This base carries all of a 150 g combat robot. Measure from the middle of the wheel axis. Two drive servos, 12.2 mm thick, lie flat with their undersides 6.1 mm below the axis. Each has one ear whose inner face is 23.6 mm from the middle plane, with a hole for an M2 screw 8.6 mm behind the axis and level with it; its lead leaves backwards, 11.7 mm off the middle. A gear housing, whose front foot is 25 mm wide, is screwed down between them with two 2.2 mm tapping screws, one 2.5 mm behind the axis and 2.5 mm left, the other 16.5 mm forward and 5 mm right; its 3 mm peg enters the floor 7 mm forward and 2.5 mm right. A servo cradle on the left has its outer face 33 mm out and a screw 12.8 mm forward and 12 mm up. Two wedge supports stand 19.5 mm either side, from 33 to 64 mm forward, and a battery 39 × 11 mm stands 50 mm forward and 30 mm left, turned 12° with its front end inward. The wheels' inner faces are 37.4 mm out. The claw bites the wedge with 7 N, 55 mm forward. We need 10 a year.

Everything hangs on one flat level with a few upright faces, which suits a single sheet cut by laser and folded. I use 1 mm aluminium 5052-H32, which takes a 1 mm inner bend radius. The floor weighs about 13 g; steel would weigh 38 g.

Four flanges fold up. Two tabs, 4.4 mm wide, meet the servo ears. A strut rising 21 mm backs the cradle; its 3 mm hole is wide, so the screw does not pull the cradle out of place. The back wall has two 6 mm holes for grommets, slit to the top because a lead's plug would not pass through. Relief slots end the bends of tabs and strut.

The floor is 67 mm wide at the wheels, which leaves 3.9 mm to each; the strut, 34 mm out, leaves 3.4 mm to the left one. It tapers on the right and widens to 37 mm on the left under the battery. Slots take the support tabs and the battery tie. The bite bends the floor ahead of the housing with 7 × 38 = 266 N mm, about 24 MPa if its full width shared it. But the bite pulls the floor away from the housing's front foot, so the floor hangs there on the front screw alone. A plate spreads such a pull over about 0.58 of its span, here 39 mm from the housing's rear edge to the wedge supports, plus twice the 4.2 mm screw head: 0.58 × 39 + 2 × 4.2 = 31 mm. The stress is then 6 × 266 / 31 = 51 MPa, and about twice that, 103 MPa, at the edge of the screw's hole. The sheet yields at about 190 MPa, so the floor holds.

CAD program (FreeCAD, mm):

```python
"""Chassis."""

import math

import FreeCAD as App
import Part
from FreeCAD import Vector

SLIP = 0.2  # clearance of printed and laser-cut fits
SERVO_W = 12.2
SERVO_DOWN = 15.9
EAR_AT = 8.6
DRIVE_LEAD_AT = 4 - SERVO_DOWN
DRIVE_Y = 23.6
M2_CLEAR = 2.2
TAPPER_CLEAR = 2.6
SHEET, RELIEF = 1, 1
BEND_R = SHEET
FLOOR = -SERVO_W / 2
TAIL, NOSE, HALF_WIDTH = -10.9, 67, 33.5
SHOULDERS = [(13, -HALF_WIDTH), (34, -30), (NOSE, -20.8)]
SHELF = [(NOSE, 32), (44, 37)]  # under the battery
TAB_FRONT, TAB_H = -6.5, 8  # tabs for the drive servos' ears
TAB_Y = DRIVE_Y - SHEET - BEND_R
WALL_HALF, WALL_H = 19.5, 10.6  # back wall
GROMMET_HOLE = 6
LEAD_SLIT = 2  # lets a lead in from above, since its plug won't pass
STRUT_BACK, STRUT_FRONT, STRUT_Y, STRUT_H, STRUT_RAKE = 10.2, 16.2, 32, 20, 1
STRUT_SCREW, STRUT_HOLE = (12.8, 12), 3  # (forward, up); wide, so that the screw leaves the cradle where it has set
HOUSING_SCREWS = [(-2.5, 2.5), (16.5, -5)]
PEG_AT, PEG_D = (7, -2.5), 3
SPARE_HOLES = [((21, 26.5), 4), ((25, -28.8), 2)]
FLANGE_FOOT = FLOOR + BEND_R
DRIVE_LEAD_Y = DRIVE_Y + DRIVE_LEAD_AT
WEDGE_W = 40
SUPPORT_AT = 33.2
SUPPORT_TABS, SUPPORT_TAB_L = (7, 21), 5
SUPPORT_Y = (WEDGE_W - SHEET) / 2
TIE_W = 2.5
TIE_T = 1
CELL_D = 11
TAPE_T = 0.3
PACK_AT, PACK_YAW, PACK_TIE_AT = (50, 30.3), -12, 3
TIE_SLOT = (TIE_W + 1, TIE_T + 1)
TAB_W, STRUT_W = TAB_FRONT - TAIL, STRUT_FRONT - STRUT_BACK
TAB_OUTLINE = [(0, 0), (TAB_W, 0), (TAB_W, TAB_H), (0, TAB_H)]
STRUT_OUTLINE = [(0, 0), (STRUT_W, 0), (STRUT_W - STRUT_RAKE, STRUT_H), (0, STRUT_H)]
FLANGES = {
    "right tab": ((TAB_FRONT, -TAB_Y), (TAIL, -TAB_Y), TAB_OUTLINE, [(TAB_FRONT + EAR_AT, -FLANGE_FOOT, M2_CLEAR, 0)]),
    "left tab": ((TAIL, TAB_Y), (TAB_FRONT, TAB_Y), TAB_OUTLINE, [(-EAR_AT - TAIL, -FLANGE_FOOT, M2_CLEAR, 0)]),
    "strut": ((STRUT_BACK, STRUT_Y), (STRUT_FRONT, STRUT_Y), STRUT_OUTLINE, [(STRUT_SCREW[0] - STRUT_BACK, STRUT_SCREW[1] - FLANGE_FOOT, STRUT_HOLE, 0)]),
    "back wall": ((TAIL, -WALL_HALF), (TAIL, WALL_HALF), [(0, 0), (2 * WALL_HALF, 0), (2 * WALL_HALF, WALL_H), (0, WALL_H)],
                  [(WALL_HALF + side * DRIVE_LEAD_Y, -FLANGE_FOOT, GROMMET_HOLE, LEAD_SLIT) for side in (-1, 1)]),
}


def polygon(points):
    points = [Vector(x, y, 0) for x, y in points]
    return Part.Face(Part.makePolygon(points + points[:1]))


def rectangle(x, y, length, width):
    """A rectangle centred on (x, y)."""
    return Part.makePlane(length, width, Vector(x - length / 2, y - width / 2, 0))


def relief_slot(x, y):
    """A slot along y, with round ends, centred on (x, y)."""
    r, h = RELIEF / 2, RELIEF / 2
    a, b = Vector(x - r, y - h, 0), Vector(x + r, y - h, 0)
    c, d = Vector(x + r, y + h, 0), Vector(x - r, y + h, 0)
    return Part.Face(Part.Wire([
        Part.Arc(a, Vector(x, y - h - r, 0), b).toShape(),
        Part.LineSegment(b, c).toShape(),
        Part.Arc(c, Vector(x, y + h + r, 0), d).toShape(),
        Part.LineSegment(d, a).toShape(),
    ]))


def floor_outline():
    """The flat floor of the chassis, with its reliefs, slots and holes."""
    notch = TAB_FRONT + RELIEF
    floor = polygon([(TAIL, -TAB_Y), (notch, -TAB_Y), (notch, -HALF_WIDTH), *SHOULDERS, *SHELF, (STRUT_FRONT + RELIEF, SHELF[-1][1]), (STRUT_FRONT + RELIEF, STRUT_Y),
                     (STRUT_BACK - RELIEF, STRUT_Y), (STRUT_BACK - RELIEF, HALF_WIDTH), (notch, HALF_WIDTH), (notch, TAB_Y), (TAIL, TAB_Y)])
    cuts = [relief_slot(TAB_FRONT + RELIEF / 2, side * TAB_Y) for side in (-1, 1)]
    cuts += [relief_slot(x, STRUT_Y) for x in (STRUT_BACK - RELIEF / 2, STRUT_FRONT + RELIEF / 2)]
    cuts += [rectangle(SUPPORT_AT + tab, side * SUPPORT_Y, SUPPORT_TAB_L + SLIP, SHEET + SLIP) for tab in SUPPORT_TABS for side in (-1, 1)]
    pack = App.Placement(Vector(*PACK_AT, 0), App.Rotation(Vector(0, 0, 1), PACK_YAW))
    tie_slot = rectangle(PACK_TIE_AT, -(CELL_D + TIE_SLOT[1]) / 2 - TAPE_T + SLIP, *TIE_SLOT)
    cuts.append(tie_slot.transformed(pack.toMatrix()))
    for at, d in [*SPARE_HOLES, (PEG_AT, PEG_D + SLIP), *[(at, TAPPER_CLEAR) for at in HOUSING_SCREWS]]:
        cuts.append(Part.Face(Part.Wire(Part.makeCircle(d / 2, Vector(*at, 0)))))
    for cut in cuts:
        floor = floor.cut(cut)
    return floor


def flange_plate(corners, holes, thickness):
    """The flat part of a flange: x along the bend, y up, z into the chassis."""
    height = max(y for _, y in corners)
    flange = polygon(corners).extrude(Vector(0, 0, thickness))
    top_corners = [e for e in flange.Edges if e.BoundBox.ZLength > thickness / 2 and e.CenterOfMass.y > height - 0.01]
    flange = flange.makeFillet(SHEET, top_corners)
    for along, up, d, slit in holes:
        # turned so that the seam of the hole falls in the slit
        hole = Part.makeCylinder(d / 2, thickness).rotated(Vector(0, 0, 0), Vector(0, 0, 1), 90)
        flange = flange.cut(hole.translated(Vector(along, up, 0)))
        if slit:
            flange = flange.cut(Part.makeBox(slit, WALL_H, thickness, Vector(along - slit / 2, up, 0)))
    return flange


def flange_bend(length, inner, outer):
    """The quarter bend under a flange, in the frame of its plate."""
    s = math.sqrt(0.5)
    a, b = Vector(0, 0, 0), Vector(0, -outer, outer)
    c, d = Vector(0, -inner, outer), Vector(0, 0, outer - inner)
    profile = Part.Wire([
        Part.Arc(a, Vector(0, -outer * s, outer - outer * s), b).toShape(),
        Part.LineSegment(b, c).toShape(),
        Part.Arc(c, Vector(0, -inner * s, outer - inner * s), d).toShape(),
        Part.LineSegment(d, a).toShape(),
    ])
    return Part.Face(profile).extrude(Vector(length, 0, 0))


top = FLOOR
thickness = SHEET

inner, outer = thickness, 2 * thickness
sheet = floor_outline().translated(Vector(0, 0, top)).extrude(Vector(0, 0, -thickness))
parts = []
for start, end, corners, holes in FLANGES.values():
    along = Vector(*end, 0) - Vector(*start, 0)
    length = along.Length
    along.normalize()
    up = Vector(0, 0, 1)
    outward = up.cross(along)
    face = App.Placement(Vector(*start, top + inner) + outward * outer, App.Rotation(along, up, outward * -1))
    for part in (flange_bend(length, inner, outer), flange_plate(corners, holes, thickness)):
        parts.append(part.transformed(face.toMatrix()))

result = sheet.multiFuse(parts).removeSplitter()
Part.show(result)
```
